We need the last segment of a robot's thumb, the same for left and right: two a robot, 4 a year. It bends 50° toward the palm, and carries a soft cap that touches the tools it grips.

Datum: the hinge pin's axis; the thumb points along −z, and −y is the palm side.
- Hinge: a 2 mm pin held in a fork with a 6.4 mm gap. The fork belongs to a segment 17 mm square. On the back its square edge reaches to z = −8.9, and it should stop the tip at straight. On the palm side its cheeks are rounded to 8.3 mm about the pin, and the gap ends at z = 9.
- Cap: bought, silicone, 14 mm in diameter and 13 long, with an 11 mm bore that narrows over its last 2 mm and is 9 deep. It ends at z = −31.
- Two 0.7 mm lines arrive at y = ±4.5 and end in this part. A fitter must be able to tie them off by hand.

Stall pull in a line is 100 N. Dry rooms.

The tip is a hinge, a line anchor and a holder for the cap. It is sintered in PA12, because the tongue would stand in the way of a drill for the channels inside.

The tongue is 6 mm thick, with 0.4 mm of play in the fork, and bored 2.3 mm for the pin. At 100 N the pin's pressure is 100 / (2 × 6) = 8.3 MPa. A 1.6 mm slot lets both lines cross the hinge: the closing one spans the bend, and the opening one lies on a round core.

The 17 mm square body begins at z = −9. That shoulder meets the fork's edge 0.1 mm away and stops the tip at straight.

Both lines run in 2.4 mm channels into a 4 mm cross hole at z = −14. Each ends there in its own knot, a figure-eight in the doubled line, about 3 mm thick, which can't enter the channel. Knotted only to each other, the lines could run to and fro between the two channels, which are 9 mm apart, without moving the tip. The hole is open at front and back, so the fitter ties each knot outside and draws it in.

The nose is 11.3 mm, so the silicone stretches by 0.3 mm and stays on without glue. The body is chamfered down to 13.4 mm across its flats, just under the cap's diameter; its rounded corners, 15.9 mm across, still stand 1 mm outside the cap.

The model, in CadQuery:

```python
"""Thumb tip."""

import cadquery as cq

PIN_RUN = 0.3  # play of a printed eye on a spring pin

THUMB = 17
DISTAL = 31
TONGUE, HINGE_PIN, KNUCKLE_GAP = 6, 2, 0.5
TENDON_Y = 4.5
TENDON_WAY = 2.4
TENDON_SLOT = 1.6
TENDON_CORE = 6.2
TIP_CAP = 14
TIP_CAP_L = 13
TIP_NOSE = 11.3


def tendon_slot(mouth, wide):
    """Frees both lines where they cross the pin along x: the closing line spans the bend, the opening line runs over a round core."""
    inner = TENDON_Y - TENDON_WAY / 2
    core = cq.Workplane("YZ").circle(TENDON_CORE).extrude(wide, both=True)
    opening = (
        cq.Workplane("YZ")
        .polyline([(inner, -mouth), (20, -mouth), (20, 20), (-inner, 20), (-inner, 0), (inner, 0)])
        .close()
        .extrude(wide / 2, both=True)
        .cut(core)
    )
    closing = (
        cq.Workplane("YZ")
        .polyline([(-inner, -mouth), (-inner, 20), (-20, 20), (-20, -mouth)])
        .close()
        .extrude(wide / 2, both=True)
    )
    return opening.union(closing)


def tongue(size):
    return (
        cq.Workplane("XY", origin=(0, 0, -size / 2 - 1))
        .box(TONGUE, size, size + 0.7, centered=(True, True, False))
        .edges("|X and >Z")
        .fillet(size / 2 - 0.4)
    )


def tendon_ways(low, high):
    """Two channels, for the closing and the opening line."""
    return (
        cq.Workplane("XY", origin=(0, 0, low))
        .pushPoints([(0, -TENDON_Y), (0, TENDON_Y)])
        .circle(TENDON_WAY / 2)
        .extrude(high - low)
    )


size = THUMB

neck = TIP_CAP_L - DISTAL
top = -size / 2 - KNUCKLE_GAP

tip = (
    cq.Workplane("XY", origin=(0, 0, neck))
    .rect(size, size)
    .extrude(top - neck)
    .edges("|Z")
    .fillet(0.32 * size)
    .faces("<Z")
    .edges()
    .chamfer((size - TIP_CAP) / 2 + 0.3)
)

hinge = cq.Workplane("YZ").circle((HINGE_PIN + PIN_RUN) / 2).extrude(size, both=True)
tip = tip.union(tongue(size)).cut(hinge).cut(tendon_slot(size / 2 + KNUCKLE_GAP, TENDON_SLOT))

nose = (
    cq.Workplane("XZ")
    .polyline([(0, neck), (TIP_NOSE / 2, neck), (TIP_NOSE / 2, 6 - DISTAL), (TIP_NOSE / 2 - 2, 4 - DISTAL), (0, 4 - DISTAL)])
    .close()
    .revolve(360, (0, 0, 0), (0, 1, 0))
)
tip = tip.union(nose).cut(tendon_ways(neck + 4, top))

# each line ends in here, in a knot of its own
knots = cq.Workplane("XZ", origin=(0, 0, neck + 4)).circle(4 / 2).extrude(size, both=True)

result = tip.cut(knots)
```
